Close the dry end of an oil reservoir in a glider's hull. The tube is 60 mm outside and 50 mm inside; its mouth flares to 51.6 mm over the first 2.5 mm. Four M4 rods run along it on a 50 mm square and clamp your part on.

A piston, 49.5 mm across, moves inside at 4.4 mm/s, and hull air must follow it freely. Your part is its end stop, 3 mm inside the tube's end. On the piston's centre a wire anchor, 7 mm across, stands 3 mm proud. The wire runs to a sensor outside, with a 36 mm square body and an M10 threaded nose 7 mm long.

If a valve sticks open at depth, the piston presses on the stop with 3.9 kN. At assembly everything passes a 148 mm bore whose centre lies 32 mm from the tube's axis. Quantity: 12 a year.

The stuck valve sets the thickness. The 3.9 kN lands inside the tube and leaves through rods at the corners. An 8 mm plate, less its holes, sees about 28,000/490 = 57 MPa: safe in 6061.

The plate is 62 mm square, enough for 4.5 mm rod holes, and its rounded corners pass the bore. A 49.9 mm spigot, 3 mm high, is the stop. Below its 0.5 mm chamfer its full width ends just where the flare does, which is enough to centre the cover.

The M10 hole in the middle takes the sensor's nose. Plate and spigot are 11 mm deep together, so 4 mm remain for the 3 mm wire anchor.

The sensor blocks that hole, so air needs its own way: two 3 mm vents, 21 mm off centre, just outside the sensor's body while that stands square to the plate. But its thread can pull tight at any angle, and at 45° the body's rounded corners reach 23 mm out and shut both vents, which end at 22.5 mm. So a second pair lies on a diagonal, 15 mm off centre each way. At 45° it starts 19.7 mm out, beyond the body's flat sides at 18 mm, and at any angle between, one pair or the other is clear. At 8.6 ml/s the air moves through one pair at 0.6 m/s, with no drag worth counting. It is milled from plate.

CAD program (CadQuery, mm):

```python
"""Reservoir cover."""

import cadquery as cq

SEAT_LEAD = 0.5
COVER = 62
COVER_T = 8
COVER_CORNER = 6
COVER_SPIGOT = 3
TANK_ROD_PITCH = 50
COVER_SPIGOT_D, COVER_VENT_D, COVER_VENTS = 49.9, 3, [(-21, 0), (21, 0), (-15, -15), (15, 15)]  # one pair is clear at whatever angle the sensor's thread pulls tight
CLEAR = {3: 3.4, 4: 4.5, 5: 5.5, 10: 10.5}

cover = (
    cq.Workplane("XY")
    .rect(COVER, COVER)
    .extrude(COVER_T)
    .edges("|Z")
    .fillet(COVER_CORNER)
    .faces(">Z")
    .workplane(origin=(0, 0, 0))
    .circle(COVER_SPIGOT_D / 2)
    .extrude(COVER_SPIGOT)
    .faces(">Z")
    .edges()
    .chamfer(SEAT_LEAD)
)

cover = (
    cover.faces(">Z")
    .workplane(origin=(0, 0, 0))
    .hole(10)
    .pushPoints(COVER_VENTS)
    .hole(COVER_VENT_D)
    .rarray(TANK_ROD_PITCH, TANK_ROD_PITCH, 2, 2)
    .hole(CLEAR[4])
)

result = cover
```
